Each side of a robot's forearm needs a cover over its belt drive or cables, one shape for both sides, 2,000 a year. Take x along the forearm's axis with the wrist axis at x 210 mm, and y outward from the mid-plane: the cover sits on a flat cast face at y 45, which is 86 mm high at its rear end, x 89.5, and narrows to a 38 mm radius round the wrist axis, with M3 threads at x 95 on the centre line and at x 185, 34 mm above and below it. The belt drive stands out to y 52.4 at x 170, and its motor's pulley, 21 mm across, to y 51 at x 127, 19 mm below the centre line; the elbow's housing, 56 mm to each side, ends at x 88 and turns past the rear end; and staff wipe the cover and lean on it.

Wiping and leaning ask for a smooth shell without sharp edges, and 2,000 a year pays for a mould. ABS with a 2.2 mm wall gives a gloss face without paint.

The outline is symmetric above and below the centre line, so the same cover, turned over, fits the other side. The face is gently domed on a 220 mm radius and stands at 56 mm in the middle, level with the elbow's housing. Its inside lies at 53.8 mm in the middle, which leaves a little over 1 mm above the highest point of the belt drive. Over the rim of the motor's pulley, 30 mm off the centre line, the dome has fallen to 51.8 mm inside and leaves only 0.8 mm. That clears at rest; whether it still does when someone leans there must be tried on a first cover.

The outer edge has a 7 mm radius. At the rear an end wall closes the shell, 1.5 mm from the elbow, with its edge rounded 1.5 mm.

Three screws sit in wells with a 2 mm floor that rests on the casting, so tightening doesn't bend the face. The rear screw is only 5.5 mm from the end, so its well is a notch open to the rear. Walls and wells have 1.2° of draft along the pull. A cloth or a hand also meets the mouths of the wells and the notch, where square edges would catch it, so these have a 0.5 mm round.

The part in CadQuery (millimetres):

```python
"""Forearm cover."""

import math
import cadquery as cq

FOREARM_LENGTH = 210
DRAFT = 1.2  # on cast and moulded walls
CLEAR = {2.5: 2.9, 3: 3.4, 4: 4.5, 5: 5.5, 6: 6.6, 8: 9}


def polar(radius, angle, centre=(0, 0)):
    return centre[0] + radius * math.cos(math.radians(angle)), centre[1] + radius * math.sin(math.radians(angle))


ELBOW_FRONT = 88
ELBOW_HALF = 56
SIDE_CROWN_R = 220
EDGE_R = 7
SPLIT_EDGE_R = 1.5
J5 = (FOREARM_LENGTH, 0)
FOREARM_REAR = 89.5
FOREARM_HALF = 45
NOSE_R = 38
FOREARM_SIDE = [(165, 157, 200), (*J5, NOSE_R), (165, -157, 200), (FOREARM_REAR + 4, 39, 4), (FOREARM_REAR + 4, -39, 4)]
FOREARM_COVER_SCREWS = [(95, 0), (185, 34), (185, -34)]
COVER_WALL = 2.2
WELL_D = 6.8
WELL_FLOOR = 2
MOUTH_R = 0.5  # on the edges of the wells and the notch, which a cloth or a hand meets
SLOPE = math.tan(math.radians(DRAFT))


def grown(circles, by):
    return [(u, v, r + by) for u, v, r in circles]


def corners(circles):
    """For each circle of an outline: centre, radius, the angle at which the outline meets it, and the angle it turns through."""
    normals = []
    for (u0, v0, r0), (u1, v1, r1) in zip(circles, circles[1:] + circles[:1]):
        normals.append(math.degrees(math.atan2(v1 - v0, u1 - u0) - math.acos((r0 - r1) / math.hypot(u1 - u0, v1 - v0))))
    return [((u, v), r, a, (b - a) % 360) for (u, v, r), a, b in zip(circles, normals[-1:] + normals, normals)]


def outline(circles, y):
    """The wire around the circles, at a height along Y."""
    arcs = [[polar(r, start + turn * t, centre) for t in (0, 0.5, 1)] for centre, r, start, turn in corners(circles)]
    path = cq.Workplane("XZ", origin=(0, y, 0)).moveTo(*arcs[0][0]).threePointArc(*arcs[0][1:])
    for start, middle, end in arcs[1:]:
        path = path.lineTo(*start).threePointArc(middle, end)
    return path.close().val()


def drafted(circles, start, end, slope=SLOPE):
    """A prism along Y that has its full outline at the start and tapers away from it."""
    far = grown(circles, -slope * (end - start))
    return cq.Workplane(obj=cq.Solid.makeLoft([outline(circles, start), outline(far, end)], True))


def wells(radius, floor):
    """The screw wells, widening outwards; the rear screw sits in a notch at the split."""
    top = FOREARM_HALF + 30
    rear, *others = FOREARM_COVER_SCREWS
    body = drafted([(*rear, radius), (ELBOW_FRONT, 0, radius)], floor, top, -SLOPE)
    for x, z in others:
        body = body.union(
            cq.Solid.makeCone(radius, radius + SLOPE * (top - floor), top - floor, cq.Vector(x, floor, z), cq.Vector(0, 1, 0))
        )
    return body


def side_crown(inset):
    return (
        cq.Workplane("ZY", origin=(300, 0, 0))
        .center(0, ELBOW_HALF - SIDE_CROWN_R)
        .circle(SIDE_CROWN_R - inset)
        .extrude(450)
    )


def run_on(side, ends, by):
    """A side outline whose square end is carried on, so that the round edge runs out there."""
    return [(u + by, v - math.copysign(8, v), r + 8) if k in ends else (u, v, r) for k, (u, v, r) in enumerate(side)]


def forearm_dome(inset):
    """A cover's skin, or with inset its room: the side outline drawn up from the rim to the crown, with a round edge."""
    side = run_on(FOREARM_SIDE, (3, 4), -20)
    rear = FOREARM_REAR + inset
    span = (
        cq.Workplane("XY")
        .polyline([(rear, FOREARM_HALF), (300, FOREARM_HALF), (300, 70), (rear + SLOPE * (70 - FOREARM_HALF), 70)])
        .close()
        .extrude(80, both=True)
    )
    return (
        drafted(grown(side, -inset), FOREARM_HALF - 5, 100)
        .intersect(side_crown(inset))
        .faces(">Y")
        .edges()
        .fillet(EDGE_R - inset)
        .intersect(span)
    )


def soft_mouths(skin):
    """A skin with the mouths of its wells rounded, and that of the notch also down the end wall and along its floor."""
    reach, middles = WELL_D / 2 + 1.5, [(edge, edge.positionAt(0.5)) for edge in skin.edges().vals()]
    in_face = [edge for edge, at in middles if at.y > FOREARM_HALF + 7 and any(math.dist((at.x, at.z), spot) < reach for spot in FOREARM_COVER_SCREWS)]
    in_end = [edge for edge, at in middles if at.y > FOREARM_HALF + 1 and at.x < FOREARM_REAR + SPLIT_EDGE_R and abs(at.z) < reach]
    return skin.newObject(in_face + in_end).fillet(MOUTH_R)


# the skin, with its edge rounded where elbow and forearm part
skin = forearm_dome(0).faces("<X").edges("not <Y").fillet(SPLIT_EDGE_R)
skin = soft_mouths(skin.cut(wells(WELL_D / 2, FOREARM_HALF + WELL_FLOOR)))

room = forearm_dome(COVER_WALL).cut(wells(WELL_D / 2 + 1.4, FOREARM_HALF))

screw_holes = (
    cq.Workplane("XZ", origin=(0, FOREARM_HALF - 1, 0))
    .pushPoints(FOREARM_COVER_SCREWS)
    .circle(CLEAR[3] / 2 + 0.2)
    .extrude(-(WELL_FLOOR + 1))
)

result = skin.cut(room).cut(screw_holes)
```
